A mecanum wheel, 100 mm across and 50 mm wide, holds its nine rollers between two side plates. Design the plate for the right-hand wheels; a robot has two of those, so four plates a year. The datum is the wheel's axis and the plate's outer face.
- Rollers: 46.5 mm long, 19 mm across, on M3 bolts. Their bearings need 47.5 mm between the supports.
- Roller centres lie on a 40.5 mm radius, 25 mm inside the outer face. Axles lean 45 degrees, with the end at this plate anticlockwise as seen from outside.
- The core has a 31.7 mm spigot, M4 threads on a 22.6 mm radius at every 90 degrees, and a 5 mm dowel on that radius at 135 degrees from one of them, anticlockwise as seen from outside. One roller's centre lies at the same angle as that thread.
- Worst case: 88 N on one roller, and 70 N along its axle.
- Nothing but the rollers may touch the floor.

Every roller end needs a face square to an axle that leans 45 degrees. Tabs folded from one flat plate give all nine without welding or a die. I choose DC01 steel, 1.52 mm thick, which folds well; it is laser-cut, bent and painted.

Each tab has a 3.2 mm hole on the roller's axis and a rounded tip of 4.5 mm radius, 1.4 mm inside the rolling circle. A slot with a round end beside each fold lets the tab bend without tearing its neighbour.

The bolt hole is 8.8 mm from the fold, and the fold is 10.5 mm wide. The roller's sleeve and bolt tie both plates' tabs together, so each takes half of 70 N: 35 x 8.8 / 4.04 = 76 MPa. The 88 N acts in the tab's plane and adds at most 28 MPa.

A 32 mm opening fits over the spigot. Of eight holes on the bolt circle one is opened to 5.2 mm for the dowel, so the plate goes on in one position only.

The model, in CadQuery:

```python
"""Wheel plate right."""

import math
import cadquery as cq

M4_CLEAR = 4.3
WHEEL_D = 100
WHEEL_WIDTH = 50
ROLLERS = 9
ROLLER_D = 19
ROLLER_LENGTH = 46.5
ROLLER_ANGLE = 45
ROLLER_CIRCLE = (WHEEL_D - ROLLER_D) / 2
RACE_PROUD = 0.5
WHEEL_SHEET, WHEEL_OPENING, WHEEL_BOLT_R = 1.52, 32, 22.6
TAB_FACE = ROLLER_LENGTH / 2 + RACE_PROUD
TAB_ROOT, TAB_RIM, TAB_TIP_R = 34, 44.5, 4.5
VANE_CORNER, VANE_SLOT, VANE_SLOT_END = (42.3, 1), 2.8, 8.5
CORE_HALF = WHEEL_WIDTH / 2 - WHEEL_SHEET
DOWEL_CLEAR = 5.2
DOWEL_ANGLE = 135


def polar(r, angle):
    return (r * math.cos(math.radians(angle)), r * math.sin(math.radians(angle)))


def at(x, y, step):
    return polar(math.hypot(x, y), math.degrees(math.atan2(y, x)) + 360 / ROLLERS * step)


t, lean = WHEEL_SHEET, math.radians(ROLLER_ANGLE)
fold_z = CORE_HALF - t
fold_y = (TAB_FACE - t - fold_z * math.cos(lean)) / math.sin(lean)
reach = fold_z * math.sin(lean) - fold_y * math.cos(lean)
tab_plane = cq.Plane(
    origin=(0, fold_y + t * math.sin(lean), -2 * t + t * math.cos(lean)),
    xDir=(1, 0, 0),
    normal=(0, math.sin(lean), math.cos(lean)),
)

plate = cq.Workplane("XY").moveTo(*VANE_CORNER)
for k in range(ROLLERS):
    plate = (
        plate.lineTo(*at(TAB_RIM, fold_y, k))
        .lineTo(*at(TAB_ROOT, fold_y, k))
        .lineTo(*at(TAB_ROOT, VANE_SLOT_END, k))
        .threePointArc(
            at(TAB_ROOT - VANE_SLOT / 2, VANE_SLOT_END - VANE_SLOT / 2, k),
            at(TAB_ROOT - VANE_SLOT, VANE_SLOT_END, k),
        )
        .lineTo(*at(*VANE_CORNER, k + 1))
    )
part = (
    plate.close()
    .extrude(-t)
    .cut(cq.Workplane("XY").circle(WHEEL_OPENING / 2).extrude(-t))
    .cut(cq.Workplane("XY").polarArray(WHEEL_BOLT_R, 0, 360, 8).circle(M4_CLEAR / 2).extrude(-t))
)

bend = (
    cq.Workplane("XZ", origin=(0, fold_y, 0))
    .polyline([(TAB_ROOT, -t), (TAB_RIM, -t), (TAB_RIM, 0), (TAB_ROOT, 0)])
    .close()
    .revolve(ROLLER_ANGLE, (0, -2 * t), (-1, -2 * t))
)
tab = (
    cq.Workplane(tab_plane)
    .moveTo(ROLLER_CIRCLE - TAB_TIP_R, reach)
    .lineTo(TAB_ROOT, 0)
    .lineTo(TAB_RIM, 0)
    .lineTo(ROLLER_CIRCLE + TAB_TIP_R, reach)
    .threePointArc((ROLLER_CIRCLE, reach + TAB_TIP_R), (ROLLER_CIRCLE - TAB_TIP_R, reach))
    .close()
    .moveTo(ROLLER_CIRCLE, reach)
    .circle(3.2 / 2)
    .extrude(t)
    .union(bend)
)
for k in range(ROLLERS):
    part = part.union(tab.rotate((0, 0, 0), (0, 0, 1), 360 / ROLLERS * k))

dowel = cq.Workplane("XY").moveTo(*polar(WHEEL_BOLT_R, DOWEL_ANGLE)).circle(DOWEL_CLEAR / 2).extrude(-t)

result = part.cut(dowel)
```
